A wire feeder on a robot's elbow is live at welding voltage, and this piece keeps its foot off the earthed steel plate below. Positions are x to the right of the forearm's roll axis and y forward of the elbow's axis. The foot covers x −16 to 32 and y 7 to 183. It is held by four M6 screws at x −6 and 22, y 16 and 174, in insulating bushes of 8 mm outside diameter. The plate's own countersunk screws, with heads 13.4 mm across, lie flush at x −28 and 39, y 11 and 103, and must be covered too. To the right, the plate's upright tab begins at x = 62. Feeder and cables press down with up to 150 N, among metal dust and spatter. 400 a year.

The pad must insulate, stay flat under clamped screws and stand hot spatter. Phenolic laminate does all three, where a soft sheet would creep and let the screws go slack. It is milled from 3 mm sheet, which needs no mould.

Dust can bridge a bare edge, so the distance along the surface matters more than the thickness. The pad stands out at least 10 mm all round the foot: 10 at front and rear, 15 on the right and 22 on the left. That makes it 85 by 196 mm. The extra width also covers the plate's four countersunk screws, whose heads would otherwise lie bare beside the live foot. The right edge ends at x = 47, 15 mm short of the tab.

Four 8.2 mm holes let the 8 mm bushes run on into the pad, so no screw is bare at the foot's lower edge. The corners are rounded to 5 mm, as sharp ones chip.

The model, in OpenSCAD:

```openscad
// Feeder pad.

$fn = 96;

eps = 0.01;

FEEDER_SCREWS = [for (y = [16, 174]) for (x = [-6, 22]) [x, y]];
DECK_LEFT = -38;
FEEDER_PAD = 3;
BUSH_D = 8;

// A rectangle with rounded corners.
module rect(u0, u1, v0, v1, r) {
    translate([u0 + r, v0 + r])
        offset(r = r)
            square([u1 - u0 - 2 * r, v1 - v0 - 2 * r]);
}

difference() {
    linear_extrude(FEEDER_PAD)
        rect(DECK_LEFT, 47, -3, 193, 5);

    for (at = FEEDER_SCREWS)
        translate([at[0], at[1], -eps])
            cylinder(d = BUSH_D + 0.2, h = FEEDER_PAD + 2 * eps);
}
```
